Design the side plate of a lifting carriage that carries a 2.1 m arm; one is needed on each side, 240 a year. Datum: front face and bottom edge of the carriage plate, which is 25 mm thick and 616 mm high. Forward is plus.

- The upper bearing bracket, 20 mm thick, has its underside at height 525 and its side edge runs forward to 196. The bearing pulls it forward with up to 33 kN, shared by both sides.
- A lid lies on top, its underside at 613, with M5 screws at 31 and 161 forward.
- On one side an outrigger is welded on, from -29 to 34 forward and from height 120 to 270. It brings up to 1.8 kN m. Inside, level with its two flanges at heights 120 and 260, 10 mm ribs tie the side plate to the carriage plate's front face.
- A 24 mm cable bush sits at 13 forward, height 286.
- The fixed column starts at -39. Below the bracket, the space more than 40 forward belongs to the swinging arm.

The bearing's pull has to get from a bracket far forward into the carriage plate, past the space that the arm needs. That gives an L: an upright strip along the plate's edge, and an arm at the top beside the bracket. I laser-cut it from 10 mm S235 and weld it to both.

The top arm is 88 mm high. Half of 33 kN over 88 x 10 mm is 19 MPa. The bracket pulls at height 535, 34 mm below the arm's middle, and so bends it too: 16.5 kN x 34 mm on a section modulus of 12,900 mm³ adds 43 MPa. The lower edge sees 62 MPa, about a quarter of the yield strength of S235. The upright is 70 mm wide, from -36 to 34, so the outrigger lands on it with its full width and 3 mm remain to the column. The carriage plate backs it only from -25 to 0. About 1.0 kN m of the outrigger's moment would bend the free 34 mm in front, which over 150 x 10 mm is 400 MPa and too much for S235; the two ribs inside carry it instead. The inner corner has a 6 mm radius, because the load turns there.

The lid's two M5 threads go 10 mm into the top edge, midway through the thickness. The plate is therefore the same from either face, and one part serves both sides. The cable hole is cut in both and used in one. Its edge is only 1 mm before the carriage plate's front face, and a weld run through along that corner would fill part of the hole and block the bush. I therefore leave the weld out from height 270 to 302, which keeps it 4 mm from the hole above and below. The gap takes 32 mm, or 5%, of a 607 mm corner, and lies 223 mm below the bracket, where the bearing's pull comes in. The hole is also only 4 mm above the outrigger's upper flange and the upper rib, and the bush's 29 mm collar only 1.5 mm above the flange. A fillet on top of either would block the bush too, so from 0 to 26 forward both are bevelled on top and welded flush.

CAD program (FreeCAD, mm):

```python
"""Carriage cheek, drawn in the machine's own x and height.

Forward is -x: the carriage plate's front face is at x = -229, and its bottom edge at y = 1220.
"""

import math
import FreeCAD as App
import Part
from FreeCAD import Vector

WALL = 10
WEB_X = -127
LEAD_D = 24
PAD_SEAT = 13
RAIL_X = WEB_X - PAD_SEAT
BLOCK_H = 70
CAR_Z, CAR_Y, CAR_T, CAR_SEAT = (1220, 1836), 148, 25, 6
CAR_BACK = RAIL_X - BLOCK_H
CAR_FRONT = CAR_BACK + CAR_SEAT - CAR_T
CHEEK_X = (-263, -193)
BOX_Z = 1745
BOX_SIDE = -420
LID_T = 3
BOX_TOP = CAR_Z[1] - LID_T
LID_SCREWS = [(x, s * (CAR_Y + WALL / 2)) for x in (-260, -390) for s in (-1, 1)]
CHEEK_LEAD = (-242, 1506)
PITCH = {3: 0.5, 4: 0.7, 5: 0.8, 6: 1, 8: 1.25, 10: 1.5, 12: 1.75, 16: 2, 20: 2.5}


def rods(d, start, end, points=((0, 0),), axis="z"):
    """Cylinders from start to end along an axis; points are the other two coordinates, in the order x, y, z."""
    along = {"x": Vector(1, 0, 0), "y": Vector(0, 1, 0), "z": Vector(0, 0, 1)}[axis]
    bases = [{"x": (start, a, b), "y": (a, start, b), "z": (a, b, start)}[axis] for a, b in points]
    return [Part.makeCylinder(d / 2, abs(end - start), Vector(*base), along * (end - start)) for base in bases]


def tapped(d, start, end, points=((0, 0),), axis="z"):
    """Blind coarse threads from start to end, with the core drilled three pitches further."""
    core_end = end + math.copysign(3 * PITCH[d], end - start)
    return rods(d, start, end, points, axis) + rods(d - PITCH[d], end, core_end, points, axis)


corners = [(CHEEK_X[1], CAR_Z[0] + 6), (CHEEK_X[1], BOX_TOP), (BOX_SIDE, BOX_TOP), (BOX_SIDE, BOX_Z), (CHEEK_X[0], BOX_Z),
           (CHEEK_X[0], CAR_Z[0] + 45), (CAR_FRONT - 8, CAR_Z[0] + 6)]
outline = Part.makePolygon([Vector(x, y, 0) for x, y in corners + corners[:1]])
cheek = Part.Face(outline).extrude(Vector(0, 0, WALL))

inner_corner = Vector(CHEEK_X[0], BOX_Z, WALL / 2)
cheek = cheek.makeFillet(6, [e for e in cheek.Edges if e.CenterOfMass.distanceToPoint(inner_corner) < 0.01])

# no weld along the carriage plate's front face from y = 1490 to 1522: the bush needs the room
cutters = rods(LEAD_D, 0, WALL, [CHEEK_LEAD])
cutters += tapped(5, BOX_TOP, BOX_TOP - 10, [(x, WALL / 2) for x, y in LID_SCREWS if y > 0], "y")
for cutter in cutters:
    cheek = cheek.cut(cutter)

result = cheek
Part.show(result)
```
